- Locates the front end of a slide-in battery in a mobile robot; someone pushes the battery in from the rear without seeing this end.
- Battery: 140 wide, 80 deep, 130 high, its edges rounded by 4 mm, 2.6 kg. It stands on a steel floor plate, its front face 89.5 mm behind the wheel axis, centred across.
- A foam pad 100 × 20, squeezed to 7 mm, goes between this part and the battery, centred 45 mm above the floor plate.
- The floor plate offers two M6 threads, 80 apart, 70 mm behind the axis.
- The battery's socket is on its top, 68 mm behind its front face and 45 mm off centre; plug and leads rise from it.
- Free height above the floor plate: 177 mm.
- The robot may tip over, so hold 26 N in any direction except rearward, where a strap holds.
- 50 a year.

A battery pushed in blind needs a stop, two sides and a roof. One cross of 2 mm aluminium gives all of them: laser-cut, its foot bent forward, its roof and two wings bent back.

Wings and roof each leave 0.5 mm of play, close enough to guide the pack and loose enough to slide. They reach 55 mm back from the wall. The roof therefore ends 20 mm short of the socket's centre.

If the robot lies on its side, one wing carries the pack. With all 26 N at its tip, the moment is 26 × 55 = 1,430 N mm. The wing is 93 mm high and 2 mm thick, so the bend sees about 23 MPa, little for this alloy.

The foot points away from the battery, so its two M6 screws are driven from above and nothing lies under the pack.

The model, in build123d:

```python
"""Battery cradle. A wall, a roof and two wings round the front of the battery, screwed down by its foot.
y runs to the rear from the wheel axis; z = 0 is the ground, 40 below the top of the floor plate."""

from build123d import *

FLOOR_Z = 32
FLOOR_T = 8
FLOOR_TOP = FLOOR_Z + FLOOR_T
BATTERY = (140, 80, 130)
CRADLE_T, CRADLE_W, CRADLE_DEEP, CRADLE_WINGS, CRADLE_PLAY = 2, 110, 55, (72, 165), 0.5
CRADLE_Y, CRADLE_FOOT, CRADLE_SCREWS = 82.5, 25, 80
BATTERY_TOP = FLOOR_TOP + BATTERY[2]
CLEAR = {3: 3.4, 4: 4.5, 5: 5.5, 6: 6.6}
UP = (Align.CENTER, Align.CENTER, Align.MIN)
SIDES = (1, -1)


def paired(*points):
    return [(s * x, y) for x, y in points for s in SIDES]


CRADLE_BOLTS = paired((CRADLE_SCREWS / 2, CRADLE_Y - CRADLE_FOOT / 2))


def bent_section(plane, line, t):
    """Sheet of thickness t on the left of a line of square corners, bent with an inside radius of t."""
    ways = [(Vector(b) - Vector(a)).normalized() for a, b in zip(line, line[1:])]
    lefts = [Vector(-w.Y, w.X) * t for w in ways]
    other = [Vector(p) + a + b for p, a, b in zip(line, [Vector(), *lefts], [*lefts, Vector()])]
    with BuildSketch(plane) as section:
        with BuildLine():
            Polyline(*line, *reversed(other), close=True)
        make_face()
        for k in range(1, len(line) - 1):
            turns_left = ways[k - 1].cross(ways[k]).Z > 0
            for corner, radius in ((other[k], t if turns_left else 2 * t), (line[k], 2 * t if turns_left else t)):
                fillet(section.vertices().sort_by_distance(Vector(corner))[0], radius)
    return section.sketch


def mirrored(*half):
    """A line of corners, symmetric about u = 0, from its half on the side of +u."""
    return [*[(-u, v) for u, v in reversed(half)], *half]


CRADLE_ROOF, CRADLE_SIDE = BATTERY_TOP + CRADLE_PLAY, BATTERY[0] / 2 + CRADLE_PLAY + CRADLE_T
CRADLE_UP = [(CRADLE_Y - CRADLE_FOOT, FLOOR_TOP), (CRADLE_Y, FLOOR_TOP), (CRADLE_Y, CRADLE_ROOF), (CRADLE_Y + CRADLE_DEEP, CRADLE_ROOF)]
CRADLE_ACROSS = mirrored((CRADLE_SIDE, CRADLE_Y - CRADLE_T), (CRADLE_SIDE, CRADLE_Y + CRADLE_DEEP))

with BuildPart() as cradle:
    extrude(bent_section(Plane.YZ, CRADLE_UP, CRADLE_T), CRADLE_W / 2, both=True)
    extrude(bent_section(Plane.XY.offset(CRADLE_WINGS[0]), CRADLE_ACROSS, CRADLE_T), CRADLE_WINGS[1] - CRADLE_WINGS[0], dir=(0, 0, 1))
    with Locations(Plane.XY.offset(FLOOR_TOP)), Locations(*CRADLE_BOLTS):
        Cylinder(CLEAR[6] / 2, CRADLE_T, align=UP, mode=Mode.SUBTRACT)

result = cradle.part
```
